- Shields the cables that rise through the deck of a robot's turning column from knocks behind.
- Positions in mm from the swing axis: x forward, y to the left, z up from the base's underside.
- Mount: an upright pad at x = -142, from y = -12 to 53 and z = 290 to 364, with M5 threads at y = 8 and y = 40, z = 352.
- The cables come up through a slot whose rear end is a 20 mm radius round (-66, 96). The guard must reach round behind it.
- Below, a fixed brush strip ends at z = 276, and the guard turns over it. The deck beside the slot is about 303 high.
- Load: 100 N from a hand or a snagged hose, on any free edge.
- Indoors, dusty; 1,000 a year.

A flat plate on the pad would leave the cables open at the corner, so the guard is a strip with one bend. A flat leg lies on the pad, and a 56 mm wing turns 41° inward behind the slot. Its end stays about 20 mm from the slot.

It is laser-cut from 3 mm DC01, bent once and powder-coated. With 100 N at the wing's tip, the lever to the pad side of the bend is about 60 mm. The section there is 59 mm high, which gives about 70 MPa, well within mild sheet.

The lower edge is at z = 278, 2 mm over the brush. Under the wing the sheet is cut away up to z = 307, because the deck lies there. Two 5.5 mm holes take the M5 screws.

The model, in FreeCAD:

```python
"""Cable guard."""

import math
import FreeCAD as App
import Part
from FreeCAD import Vector


def polar(r, angle, about=Vector(0, 0, 0)):
    return about + Vector(r * math.cos(math.radians(angle)), r * math.sin(math.radians(angle)), 0)


CLEAR = {3: 3.4, 4: 4.5, 5: 5.5, 6: 6.6, 8: 9, 10: 11, 12: 14, 16: 18}
A1_CASE = 270  # the column's seat on the A1 reducer
GUARD_X = -142
GUARD_T = 3
GUARD_SCREWS = [(8, 352), (40, 352)]


def folded(start, corner, length, heading, t):
    """The edge-on face of a strip that runs along y and bends right to a heading, with one thickness as inside radius."""
    bend = 90 - heading
    end = polar(length, heading, corner)
    centre = corner + Vector(1.5 * t, -1.5 * t * math.tan(math.radians(bend / 2)), 0)
    left, middle = heading + 90, 180 - bend / 2
    outer = [polar(2 * t, a, centre) for a in (180, middle, left)]
    inner = [polar(t, a, centre) for a in (left, middle, 180)]
    start_left, start_right = start - Vector(t / 2, 0, 0), start + Vector(t / 2, 0, 0)
    end_left, end_right = polar(t / 2, left, end), polar(t / 2, left - 180, end)
    edges = [
        Part.LineSegment(start_left, outer[0]).toShape(),
        Part.Arc(*outer).toShape(),
        Part.LineSegment(outer[2], end_left).toShape(),
        Part.LineSegment(end_left, end_right).toShape(),
        Part.LineSegment(end_right, inner[0]).toShape(),
        Part.Arc(*inner).toShape(),
        Part.LineSegment(inner[2], start_right).toShape(),
        Part.LineSegment(start_right, start_left).toShape(),
    ]
    return Part.Face(Part.Wire(edges))


x = GUARD_X - GUARD_T / 2
guard = folded(Vector(x, -14, 278), Vector(x, 62, 278), 56, 49, GUARD_T).extrude(Vector(0, 0, 366 - 278))

# its wing stands over the deck
deck = Part.makeBox(55, 120 - 56, 307 - A1_CASE, Vector(x - 5, 56, A1_CASE))
deck = deck.makeFillet(3, [e for e in deck.Edges if e.BoundBox.XLength > 54])
guard = guard.cut(deck)

for y, z in GUARD_SCREWS:
    guard = guard.cut(Part.makeCylinder(CLEAR[5] / 2, 4, Vector(x - 2, y, z), Vector(1, 0, 0)))

result = guard
Part.show(result)
```
